- Three of these on a crib's fixed front board carry the raised sliding panel through a hooked latch bar. 3,000 a year.
- Datum: the fixed board's front face. The board is 18 mm thick, and its rear face should stay smooth.
- Latch bar: 3 mm steel, lying 5.75 to 8.75 mm in front of the datum, with pockets 8 mm wide that drop over the pin from above.
- The sliding panel's back face is 15 mm in front of the datum.
- When the panel is raised, the bar comes up from below and may stand a little too far out.
- Downward load: 356 N, if one pin takes it all.
- The pin must also keep the bar from being pulled forward off it.

A pin that carries weight and also holds the bar back needs a neck between two shoulders. It is turned in one chucking from free-cutting steel and nickel-plated.

The neck is 6 mm, which leaves 2 mm of play in the bar's pocket. The bar's middle bears 4.25 mm out from the collar, so the neck sees 356 x 4.25 / 21.2 = 71 MPa. The 18 mm head cannot pass the 8 mm pocket. Its underside stands 0.75 mm off the bar near the neck and slopes away to 2.25 mm at the rim, so a bar that comes up too far out is drawn in. The head ends 12.5 mm from the board, 2.5 mm short of the sliding panel.

Behind the 18 mm collar a 9.8 mm shank sits 10 mm deep in the board: 356 / 98 = 3.6 MPa on the MDF on average, while the collar and the screw keep the pin from tipping. An M5 thread in the shank takes a countersunk screw from the rear, which leaves that face smooth.

The model, in FreeCAD:

```python
"""Latch pin. Its collar stands on the fixed board's front face, at z = 0. The cone under its head draws the bar in, and the head keeps the sliding panel from being pushed out."""

import FreeCAD as App
import Part
from FreeCAD import Vector

PIN_NECK, PIN_HEAD, PIN_L, PIN_SHANK, PIN_THREAD = 6, (18, 3), 12.5, (10, 10), 9.5

neck, shank, deep, head, high = PIN_NECK / 2, PIN_SHANK[0] / 2 - 0.1, PIN_SHANK[1], PIN_HEAD[0] / 2, PIN_HEAD[1]
profile = [(0, -deep), (shank - 0.5, -deep), (shank, 0.5 - deep), (shank, 0), (head, 0), (head, high), (neck, high), (neck, PIN_L - high),
           (head - 2.5, PIN_L - high), (head, PIN_L - 1.5), (head, PIN_L - 1), (head - 2, PIN_L), (0, PIN_L), (0, -deep)]
pin = Part.Face(Part.makePolygon([Vector(x, 0, z) for x, z in profile])).revolve(Vector(0, 0, 0), Vector(0, 0, 1), 360)
pin = pin.cut(Part.makeCylinder(2.5, PIN_THREAD, Vector(0, 0, -deep)))  # M5
result = pin.cut(Part.makeCylinder(2.1, PIN_THREAD + 1.4, Vector(0, 0, -deep)))
Part.show(result)
```
